Output shaft and last wheel of a tail servo, in one part. Heights are from the foot of its lower bearing.

- Lower bearing: 4×9×2.5 mm at 0 to 2.5, on a fixed spigot inside the part; outer ring 0.6 mm thick.
- Upper bearing: 6×10×3 mm, from 6.9.
- Pinion: 12 teeth, module 0.4, 20°, shift +0.4, 8.6 mm away, at 1.5 to 4.9. Above it, to 6.6, a 10.3 mm wheel on the same axis.
- Housing 13.2 mm wide inside.
- Horn: standard 25-tooth spline, 5.9 mm over tips, 5.3 mm at roots, from 10.9 to 14.2; M3 screw.
- Sensor: split springy tongue, 2 × 1.28 mm, at 2.5 to 4.5.
- Stop: fixed arc groove at radius 5.1, 1.2 mm wide, from -1.7 to -0.3, centreline ends at ±77.5°; halt at ±65°.
- 0.59 N m; 5,000 a year.

The spline settles the process. It ends 0.5 mm from a 5.99 mm journal, and a 20 mm hob cutting its 0.3 mm depth would need 2.4 mm to run out. The blank is therefore moulded in metal, with MIM-8620 as the moulding grade in place of 16MnCr5, and the stop lug and sensor slot come with it.

Moulding shrinkage is too coarse for the gear teeth, so the 31 teeth are hobbed afterwards. The 11 mm hub and the lug stay inside their root circle, so the hob clears them. The teeth carry 0.59 / 0.0062 = 95 N on 3.2 mm, about 250 MPa with a form factor of 0.3, and are case-hardened. Both bearing seats are ground.

The lower bearing sits in a 9 mm bore, relieved behind so that only its outer ring touches. The shoulder ends at 6.8 mm, which lets the shaft float by 0.1 mm. The slot is 1.2 mm wide, so the sensor's tongue is sprung and has no lash. The lug spans 30° and meets the groove's ends at 65°.

CAD program (CadQuery, mm):

```python
"""Output gear."""

import math
import cadquery as cq

DECK = 20.4
LEAD_IN = 0.3
M3, M3_DRILL = 3, 2.5
MODULE, TEETH, SHIFT, BACKLASH = 0.4, 31, -0.4, 0.008  # backlash comes off each tooth
PRESSURE_ANGLE = 20
PITCH_R = MODULE * TEETH / 2
STUB_R = PITCH_R + MODULE * SHIFT  # the pitch radius moved by the shift; tip and root are measured from it
TIP_R = STUB_R + MODULE
ROOT_R = STUB_R - 1.25 * MODULE
COLLAR_H = 0.2
END_PLAY = 0.1
FIRST_WHEEL_B, FIRST_PINION_B = 1, 1.6
THIRD_WHEEL_B, THIRD_PINION_B = 1.7, 3.4
THIRD_Z = DECK + FIRST_WHEEL_B + FIRST_PINION_B + 2 * COLLAR_H
GEAR_TOP = THIRD_Z + THIRD_PINION_B + THIRD_WHEEL_B + 2 * COLLAR_H
CEILING = GEAR_TOP + END_PLAY
UPPER_BEARING_BORE = 6
LOWER_BEARING_OUTSIDE, LOWER_BEARING_WIDTH = 9, 2.5
UPPER_BEARING_Z, LOWER_BEARING_Z = CEILING, 22.1
SHOULDER_Z = UPPER_BEARING_Z - END_PLAY  # the output floats by this much, so the case screws never preload the balls
LOWER_SEAT_D = LOWER_BEARING_OUTSIDE
JOURNAL_D = UPPER_BEARING_BORE - 0.01
LOWER_RELIEF_D = 7.8
RELIEF_H = 0.2
HUB_D, HUB_H, OUTPUT_WHEEL_B, SHOULDER_D = 11, 1.5, 3.2, 6.6
SEAT_LEAD_IN = (0.15, 0.4)  # across and deep
SPLINE_TEETH, SPLINE_D, SPLINE_ROOT_D, SPLINE_LAND = 25, 5.9, 5.3, 0.14  # the standard 25T, 6 mm servo spline
SPLINE_FOOT, SPLINE_TOP, SPLINE_RUN_OUT = 33, 36.3, 0.5
SLOT_L, SLOT_W, SLOT_DEPTH = 3.6, 1.2, 2  # takes the potentiometer's tongue
STOP_R, STOP_W, STOP_H, STOP_ARC = 5.1, 0.76, 1.4, 30  # stop lug under the hub
HORN_THREAD_L = 6.8
HORN_DRILL_L = 7.8


def level(z):
    return cq.Workplane("XY", origin=(0, 0, z))


def polar(radius, angle):
    return radius * math.cos(angle), radius * math.sin(angle)


def half_tooth(radius):
    """Half the angle that a tooth takes up at this radius."""
    involute = lambda a: math.tan(a) - a
    pressure = math.radians(PRESSURE_ANGLE)
    thickness = MODULE * (math.pi / 2 + 2 * SHIFT * math.tan(pressure)) - BACKLASH
    return thickness / (2 * PITCH_R) + involute(pressure) - involute(math.acos(min(PITCH_R * math.cos(pressure) / radius, 1)))


def toothed(z, width):
    """Involute teeth, one of them on +X."""
    base_r = PITCH_R * math.cos(math.radians(PRESSURE_ANGLE))
    flank = [(r, half_tooth(r)) for r in (base_r + (TIP_R - base_r) * part for part in (0, 0.1, 0.3, 0.65, 1))]
    step, base = 2 * math.pi / TEETH, flank[0][1]
    outline = level(z).moveTo(*polar(ROOT_R, -base))
    for k in range(TEETH):
        middle = k * step
        rise = [polar(r, middle - a) for r, a in flank]
        fall = [polar(r, middle + a) for r, a in reversed(flank)]
        outline = (
            outline.lineTo(*rise[0])
            .threePointArc(rise[1], rise[2])
            .threePointArc(rise[3], rise[4])
            .threePointArc(polar(TIP_R, middle), fall[0])
            .threePointArc(fall[1], fall[2])
            .threePointArc(fall[3], fall[4])
            .lineTo(*polar(ROOT_R, middle + base))
            .threePointArc(polar(ROOT_R, middle + step / 2), polar(ROOT_R, middle + step - base))
        )
    return outline.close().extrude(width)


def spline_corners():
    """The straight-sided serrations of the output spline."""
    step = 2 * math.pi / SPLINE_TEETH
    corners = [(SPLINE_D / 2, 0, -1), (SPLINE_D / 2, 0, 1), (SPLINE_ROOT_D / 2, 0.5, -1), (SPLINE_ROOT_D / 2, 0.5, 1)]
    return [polar(r, (k + part) * step + side * SPLINE_LAND / 2 / r) for k in range(SPLINE_TEETH) for r, part, side in corners]


def stop_lug():
    inner, outer, end = STOP_R - STOP_W / 2, STOP_R + STOP_W / 2, math.radians(STOP_ARC / 2)
    return (
        level(0)
        .moveTo(*polar(outer, -end))
        .threePointArc((outer, 0), polar(outer, end))
        .tangentArcPoint(polar(inner, end), relative=False)
        .threePointArc((inner, 0), polar(inner, -end))
        .tangentArcPoint(polar(outer, -end), relative=False)
        .close()
        .extrude(-STOP_H)
    )


shoulder, foot, top = (z - LOWER_BEARING_Z for z in (SHOULDER_Z, SPLINE_FOOT - SPLINE_RUN_OUT, SPLINE_TOP))
recess = LOWER_BEARING_WIDTH + RELIEF_H

gear = (
    level(foot)
    .polyline(spline_corners())
    .close()
    .extrude(top - foot)
    # lead-in for the horn
    .intersect(cq.Solid.makeCone(SPLINE_D / 2 - LEAD_IN + top, SPLINE_D / 2 - LEAD_IN, top))
    # the grooves run out, and lead the bearing onto the journal
    .union(cq.Solid.makeCone(JOURNAL_D / 2, SPLINE_ROOT_D / 2 - 0.01, SPLINE_RUN_OUT, cq.Vector(0, 0, foot)))
    .union(level(0).circle(JOURNAL_D / 2).extrude(foot))  # takes an MR106 bearing
    .union(level(0).circle(SHOULDER_D / 2).extrude(shoulder))
    .union(level(0).circle(HUB_D / 2).extrude(HUB_H))
    .union(toothed(HUB_H, OUTPUT_WHEEL_B))
    .union(stop_lug())
    .cut(level(0).circle(LOWER_SEAT_D / 2).extrude(LOWER_BEARING_WIDTH))  # seat of a 618/4 bearing
    .cut(cq.Solid.makeCone(LOWER_SEAT_D / 2 + SEAT_LEAD_IN[0], LOWER_SEAT_D / 2, SEAT_LEAD_IN[1]))
    .cut(level(0).circle(LOWER_RELIEF_D / 2).extrude(recess))
    .cut(level(recess).slot2D(SLOT_L, SLOT_W).extrude(SLOT_DEPTH))
)
slot_mouth = cq.selectors.BoxSelector(
    (-SLOT_L, -SLOT_W, recess - 0.1), (SLOT_L, SLOT_W, recess + 0.1), boundingbox=True
)
gear = (
    gear.edges(slot_mouth)
    .chamfer(LEAD_IN)
    .cut(level(top).circle(M3 / 2).extrude(-HORN_THREAD_L))
    .cut(level(top).circle(M3_DRILL / 2).extrude(-HORN_DRILL_L))
)

result = gear
```
